- Joins a coolant hose to a plastic cooling core.
- Datum: the end face of a polysulfone boss 14 mm across, which may be tapped up to 20 mm deep. Coolant lies beyond.
- Seal: an O-ring, 6.5 mm bore and 1.8 mm cord, in a 9.3 mm counterbore 2.8 mm deep. The counterbore's mouth is chamfered to 10.2 mm.
- Hose: 8 mm bore, pushed on by hand with up to 100 N and pulled off often.
- A soft cap closes the same end when no hose is fitted, and needs a face to stop against.
- Coolant: 20:80 glycol and water, up to 0.8 bar, 2 to 50 °C. The clear bore should be at least 4 mm.
- Outside it is splashed with salty buffer.
- 4,000 a year.

Salty buffer outside and glycol inside point to 316 stainless. Hexagon bar, 11.11 mm across flats, gives the spanner a grip with no milling, and everything else is turned.

The stud is M8 x 1 and leaves 3 mm of plastic round it. About 16 mm of thread engages, two diameters, because the plastic is the weaker side. Next to the hexagon the stud is relieved to 6.5 mm for the O-ring. In the 9.3 mm counterbore that leaves 1.4 mm for a 1.8 mm cord, a squeeze of 22 percent. The hexagon covers the counterbore's mouth and seats on the boss.

The bore is 4.5 mm. It leaves a 1 mm wall at the relief, the thinnest place.

Two barbs have 9 mm crests, which stretch the 8 mm hose by an eighth. Their roots are 7.6 mm, so the hose starts easily. A 10.5 mm collar behind them gives hose and cap a face to stop against.

The part in OpenSCAD (millimetres):

```openscad
// Coolant port.

$fn = 96;

PORT_THREAD = 8;
PORT_CORE = 6.5;
PORT_RELIEF = 2.8;
PORT_BORE = 4.5;
PORT_STUD = 19;  // two diameters engage in the plastic
PORT_AF = 11.112;
PORT_HEX = 5;
COLLAR_D = 10.5;
COLLAR_END = 9.5;
BARB_D = 9;  // for hose of 8 mm bore
BARB_ROOT = 7.6;
BARB_PITCH = 4;
PORT_END = 20.5;
eps = 0.01;

// A solid of revolution about z from [diameter, z] points.
module turned(profile) {
    rotate_extrude()
        polygon([for (p = profile) [p[0] / 2, p[1]]]);
}

// From the port's mouth down to its hexagon.
function barb_profile() =
    let (rise = (BARB_D - BARB_ROOT) / 2)
    [
        for (z = [PORT_END, PORT_END - BARB_PITCH]) each [
            [BARB_ROOT, z],
            [BARB_D, z - BARB_PITCH + rise + 0.4],
            [BARB_D, z - BARB_PITCH + rise]
        ],
        [BARB_ROOT, PORT_END - 2 * BARB_PITCH],
        [BARB_ROOT, COLLAR_END],
        [COLLAR_D - 0.8, COLLAR_END],
        [COLLAR_D, COLLAR_END - 0.4],
        [COLLAR_D, PORT_HEX],
        [PORT_AF, PORT_HEX],
        [PORT_AF + 2, PORT_HEX - 0.6]
    ];

module port() {
    intersection() {
        turned([
            [PORT_BORE, PORT_END],
            each barb_profile(),
            [PORT_AF + 2, 0],
            [PORT_CORE, 0],
            [PORT_CORE, -PORT_RELIEF],
            [PORT_THREAD, -PORT_RELIEF],
            [PORT_THREAD, 0.75 - PORT_STUD],
            [PORT_CORE, -PORT_STUD],
            [PORT_BORE, -PORT_STUD]
        ]);
        cylinder(h = 2 * (PORT_END + eps), r = PORT_AF / 2 / cos(30), center = true, $fn = 6);
    }
}

port();
```
